A driverless stacker hangs its steered drive unit under this deck plate. Datum: the steering axis, x toward the forks.

- Slewing ring below: 214 mm across its seat, six M12 bolts from above and two opposite 8 mm dowels, all on a 188 mm circle. The dowels' pitch may be 1 mm off.
- The drive motor, 158 mm across, passes up through the middle.
- Steering gearmotor on top at (-69.7, -149.5): 80 mm pilot, four M6 on a 100 mm circle. It lifts out with its 60 mm pinion on.
- Encoder at (-69.7, 149.5): 36 mm pilot, three M4 screws from below on a 48 mm circle.
- Both pinions mesh with the ring's gear, 280 mm over its tips.
- Pump foot: M8 at (-15, 180) and (25, 180). Limit switches: M4 at (16, ±118) and (16, ±130).
- Cable of the lift's height encoder: an 18 mm hole at (58, 150).
- Welded ribs, 10 mm thick, support it from y = ±182 outward, each with a notch 60 long and 8 deep at x = -69.7 that clears the gearmotor's pilot; side decks join at ±210.
- Wheel load 7.1 kN upward; 1.7 kN sideways, 305 mm below.
- 150 a year.

What matters here is the 165 mm between the ring's centre and each pinion. Welding would pull that out of true, so the 15 mm S235 plate is laser-cut and welded in first. Then one set-up from below faces the ring's seat, 218 mm across and 1.5 deep, and cuts the pilots, bolt holes and dowel places. The threads are drilled and tapped from above, since the ribs lie under some of them.

One dowel gets a reamed hole and places the ring. The other gets an 8.05 x 10 slot that points at the first, so it only stops rotation and accepts the 1 mm pitch error. The middle hole is 160 mm, just enough for the motor.

With the wheel turned across, one rib takes half the 7.1 kN plus 1.4 kN from the side pull. That is 5 kN at 73 mm from the seat's edge, on a section 236 x 13.5, or about 50 MPa.

To the rear the plate tapers, but still covers the gear. At the front the gear's tips stand 12 mm past the plate's edge, behind a sheet guard. The gearbox, pump foot and limit switches screw into threads in the plate, so they need no nuts beside the gear. The pump foot's two holes are at y = 180 only; mirrored like the limit switches', they would add two threads at y = -180, where nothing is mounted.

The model, in CadQuery:

```python
"""Drive plate. The steering axis is at x = STEER_X, y = 0; z = 0 is the underside."""

import math
import cadquery as cq

SIDES = (-1, 1)  # the -y side and the +y side
CLEAR = {3: 3.4, 4: 4.5, 5: 5.5, 6: 6.6, 8: 9, 10: 11, 12: 13.5, 16: 17.5}  # ISO 273 clearance holes
LEAD_IN = 0.5
DECK_T = 15
DECK_X = -408
DECK_HOLE = 160
HEIGHT_WAY = (-222, 150)
WAY_D = 18
DRIVE_PLATE_Y = 210
WALL_X = -204
WALL_T = 5
STEER_X = -280
MODULE = 2.5
RING_TEETH = 110
PINION_TEETH = 22
DOWEL_HOLE = 8.02
DOWEL_ANGLE, DOWEL_SLOT = 150, (10, 8.05)  # the first dowel places the slewing ring; the second clocks it, in a slot that points at the first
RING_SEAT_D, RING_SEAT_DEPTH = 218, 1.5  # faced after welding
RING_BOLT_R = 94
PINION_ANGLE = 115
PINION_R = MODULE * (RING_TEETH + PINION_TEETH) / 2
PINION_X, PINION_Y = STEER_X + PINION_R * math.cos(math.radians(PINION_ANGLE)), PINION_R * math.sin(math.radians(PINION_ANGLE))
PLANET_PILOT = 80
PLANET_BOLT_R = 50
ENCODER_PILOT = 36
ENCODER_BOLT_R = 24
LIMIT_X, LIMIT_Y = STEER_X + 16, 118  # a flag on the drive motor trips these switches at 94 degrees of steering
GEAR_GUARD = ((-135, 60), (-192, 135))
PUMP_FOOT_SCREWS = ((-295, 180), (-255, 180))


def polar(r, angles, centre=(0, 0)):
    return [(centre[0] + r * math.cos(math.radians(a)), centre[1] + r * math.sin(math.radians(a))) for a in angles]


def both(half):
    """A whole outline from its half, mirrored in the second coordinate."""
    return [*half, *[(x, -y) for x, y in reversed(half)]]


def seat(point, d, depth, z=0):
    """The cutter for a reamed or bored hole through a plate, with a lead-in at each end."""
    r = d / 2
    return (
        cq.Workplane("XZ")
        .polyline([(0, 0), (r + LEAD_IN, 0), (r, LEAD_IN), (r, depth - LEAD_IN), (r + LEAD_IN, depth), (0, depth)])
        .close()
        .revolve(360, (0, 0, 0), (0, 1, 0))
        .translate((point[0], point[1], z))
    )


RING_BOLTS = polar(RING_BOLT_R, range(0, 360, 60), (STEER_X, 0))
RING_DOWELS = polar(RING_BOLT_R, (DOWEL_ANGLE, DOWEL_ANGLE + 180), (STEER_X, 0))
PLANET_BOLTS = polar(PLANET_BOLT_R, range(45, 360, 90), (PINION_X, -PINION_Y))
ENCODER_BOLTS = polar(ENCODER_BOLT_R, range(90, 360, 120), (PINION_X, PINION_Y))
LIMIT_SCREWS = [(LIMIT_X, s * (LIMIT_Y + v)) for s in SIDES for v in (0, 12)]

wall = WALL_X + WALL_T
plate = (
    cq.Workplane("XY")
    .polyline(both([(DECK_X, DRIVE_PLATE_Y), (wall, DRIVE_PLATE_Y), (wall, GEAR_GUARD[1][1] + 9), GEAR_GUARD[0]]))
    .close()
    .extrude(DECK_T)
    .pushPoints([(STEER_X, 0)]).circle(DECK_HOLE / 2).cutBlind(DECK_T)
    .pushPoints([(STEER_X, 0)]).circle(RING_SEAT_D / 2).cutBlind(RING_SEAT_DEPTH)
    .pushPoints(RING_BOLTS).circle(CLEAR[12] / 2).cutBlind(DECK_T)
    .cut(seat(RING_DOWELS[0], DOWEL_HOLE, DECK_T - RING_SEAT_DEPTH, RING_SEAT_DEPTH))
    .pushPoints(RING_DOWELS[1:]).slot2D(*DOWEL_SLOT, DOWEL_ANGLE).cutBlind(DECK_T)
)

# the lead-in at both ends of the dowel slot
x, y = RING_DOWELS[1]
around_slot = cq.selectors.BoxSelector((x - 8, y - 8, -1), (x + 8, y + 8, DECK_T + 1), boundingbox=True)
plate = plate.edges(around_slot).edges("not |Z").chamfer(LEAD_IN)

result = (
    plate
    .cut(seat((PINION_X, -PINION_Y), PLANET_PILOT, DECK_T))
    .cut(seat((PINION_X, PINION_Y), ENCODER_PILOT, DECK_T))
    .pushPoints(PLANET_BOLTS).circle(6 / 2).cutBlind(DECK_T)
    .pushPoints(ENCODER_BOLTS).circle(CLEAR[4] / 2).cutBlind(DECK_T)
    .pushPoints([HEIGHT_WAY]).circle(WAY_D / 2).cutBlind(DECK_T)
    .pushPoints(PUMP_FOOT_SCREWS).circle(8 / 2).cutBlind(DECK_T)  # the pump stands on the +y side only
    .pushPoints(LIMIT_SCREWS).circle(4 / 2).cutBlind(DECK_T)
)
```
